Datum: the foot strap's line on a sloping steel foot plate; x up the slope, y from the foot's middle, z from the plate.
- Job: guides and locks the sliding heel support of a rowing machine, and carries the ball of the foot: 400 N.
- The support's tongue is 88 wide and lies from z = 2.5 to 6.5. It has five pairs of holes, 20 apart along x and 45 across. Each hole is 10.6 mm, widened to 12.6 in its upper 2 mm. The pair in use lies at x = 75.
- To change size the user draws the tongue slightly up the slope, bends it up and slides it. Its top then reaches z = 10.6 at x = -17, rising evenly to 15.4 at x = 53.
- The support's 106 mm wide sole may enter up to x = 0.
- Plate holes, 5.5 mm: x = 78, y = ±52.
- The foot strap rises through slots in the plate whose inner edges lie at y = ±64.5.
- 6,000 a year.

The part is a bridge over the tongue with a locking plate at its upper end, moulded in PP with 30% glass for stiffness.

The bridge runs from x = -20 to 65, is 116 mm wide and 20.5 mm high. Its tunnel is 88.6 mm wide, 0.3 mm clear on each side of the tongue, and opens to 111 mm below x = 0 for the sole. The roof is 3 mm thick. Even as a bare sheet over the wider span, an evenly spread 400 N gives 400 x 111/8 over 127 mm³, about 44 MPa. Eleven cross ribs stiffen it, cut on a slant 0.6 mm above the lifted tongue.

Beyond the bridge a 2.5 mm plate lies under the tongue and takes the two screws. On it stand two 10 mm pegs, 4.5 mm high. On the up-slope side each has a 1 mm lip, which catches over the ledge in the tongue's hole when the support settles down the slope. Openings in the plate under the lips let blades of the mould's core form them without slides. The sprue is on the roof, so no weld line crosses it.

CAD program (FreeCAD, mm):

```python
"""Heel keeper."""

from math import cos, pi, radians, sin, tan
import FreeCAD as App
import Part
from FreeCAD import Vector

SKIN = 2.5
DRAFT = 0.6
TONGUE_W = 88
SOLE_Z = 2.5
SOLE_T = 4
PEG_X, PEG_Y, PEG_D, PEG_H, HOLE_PITCH, HOLE_ROWS = 75, 22.5, 10, 4.5, 20, 4
PEG_HOOK, HOLE_LEDGE = 1, 2  # a lip on each peg catches over a ledge in the hole
HEEL_TRAVEL = [(1 - HOLE_ROWS) * HOLE_PITCH, HOLE_PITCH]
KEEPER_X, KEEPER_W, KEEPER_H, KEEPER_ROOF, KEEPER_SCREW = (-20, 65), 116, 20.5, 3, (78, 52)
TONGUE_ROOT, TONGUE_LIFT, KEEPER_RIBS = KEEPER_X[0] + 3, 3.9, range(-17, 54, 7)
SIDES = (1, -1)  # left, right


def outline(length, width, z, radius, at):
    """A rectangle around at, with round corners if it has a radius."""
    x, y = length / 2 - radius, width / 2 - radius
    corners = [Vector(at[0] + i * x, at[1] + j * y, z) for i, j in ((1, 1), (-1, 1), (-1, -1), (1, -1))]
    if not radius:
        return Part.makePolygon(corners + corners[:1])
    arcs = [
        Part.ArcOfCircle(Part.Circle(corner, Vector(0, 0, 1), radius), i * pi / 2, (i + 1) * pi / 2)
        for i, corner in enumerate(corners)
    ]
    edges = []
    for arc, following in zip(arcs, arcs[1:] + arcs[:1]):
        edges += [arc.toShape(), Part.makeLine(arc.EndPoint, following.StartPoint)]
    return Part.Wire(edges)


def block(length, width, low, high, radius=0, taper=DRAFT, at=(0, 0)):
    """A drafted block that narrows from z = low to z = high."""
    shrink = abs(high - low) * tan(radians(taper))
    sections = []
    for z, less in ((low, 0), (high, shrink)):
        corner = radius - less if radius else 0
        sections.append(outline(length - 2 * less, width - 2 * less, z, corner, at))
    return Part.makeLoft(sections, True, True)


def post(d, low, high, taper=DRAFT):
    """A drafted pin that narrows from z = low to z = high."""
    top = d / 2 - abs(high - low) * tan(radians(taper))
    return Part.makeCone(d / 2, top, high - low, Vector(0, 0, low))


SOLE_TOP = SOLE_Z + SOLE_T
TUNNEL = TONGUE_W + 0.6


def keeper_tunnel():
    """The way for the tongue, and a wider mouth for the sole. Ribs that clear the lifted tongue carry the ball of the foot."""
    (low, high), roof = KEEPER_X, KEEPER_H - KEEPER_ROOF
    tunnel = block(high - low + 1, TUNNEL, 0, roof, at=((low + high) / 2, 0))
    tunnel = tunnel.fuse(block(2 * HOLE_PITCH, KEEPER_W - 2 * SKIN, 0, roof, at=(low, 0))).removeSplitter()
    for x in KEEPER_RIBS:
        rib_z = SOLE_TOP + 0.6 + (x - TONGUE_ROOT - HEEL_TRAVEL[0]) * tan(radians(TONGUE_LIFT))
        tunnel = tunnel.cut(block(2.2, KEEPER_W, roof, rib_z, at=(x, 0)))
    return tunnel


def peg_window():
    """Undercuts the upper side of a peg, from below."""
    inner, outer = PEG_D / 2 - PEG_HOOK, PEG_D / 2 + 1.5
    c, s = cos(radians(80)), sin(radians(80))
    a, b = Vector(inner * c, -inner * s, 0), Vector(outer * c, -outer * s, 0)
    d, e = Vector(outer * c, outer * s, 0), Vector(inner * c, inner * s, 0)
    wire = Part.Wire(
        [
            Part.makeLine(a, b),
            Part.Arc(b, Vector(outer, 0, 0), d).toShape(),
            Part.makeLine(d, e),
            Part.Arc(e, Vector(inner, 0, 0), a).toShape(),
        ]
    )
    return Part.Face(wire).extrude(Vector(0, 0, SOLE_Z + HOLE_LEDGE + 0.4))


low, high = KEEPER_X
keeper = block(high - low, KEEPER_W, 0, KEEPER_H, 2, 1, ((low + high) / 2, 0)).cut(keeper_tunnel())
for s in SIDES:
    y = s * (KEEPER_W + TUNNEL) / 4
    keeper = keeper.cut(
        block(
            high - low - HOLE_PITCH - 2 * SKIN,
            (KEEPER_W - TUNNEL) / 2 - 2 * SKIN,
            0,
            KEEPER_H - KEEPER_ROOF,
            at=((low + HOLE_PITCH + high) / 2, y),
        )
    )
    keeper = keeper.fuse(block(4, (KEEPER_W - TUNNEL) / 2 - 1, 0, SOLE_Z, at=(high, y)))
keeper = keeper.fuse(block(23, KEEPER_W + 2, 0, SOLE_Z, 5, at=(high + 12.5, 0))).removeSplitter()
for s in SIDES:
    peg = Vector(PEG_X, s * PEG_Y, 0)
    keeper = (
        keeper.fuse(post(PEG_D, SOLE_Z, SOLE_Z + PEG_H).translated(peg))
        .cut(post(3.5, 0, SOLE_Z + PEG_H - SKIN).translated(peg))
        .cut(peg_window().translated(peg))
    )
screws = [Part.makeCylinder(2.75, SOLE_Z, Vector(KEEPER_SCREW[0], s * KEEPER_SCREW[1], 0)) for s in SIDES]

result = keeper.cut(screws).removeSplitter()
Part.show(result)
```
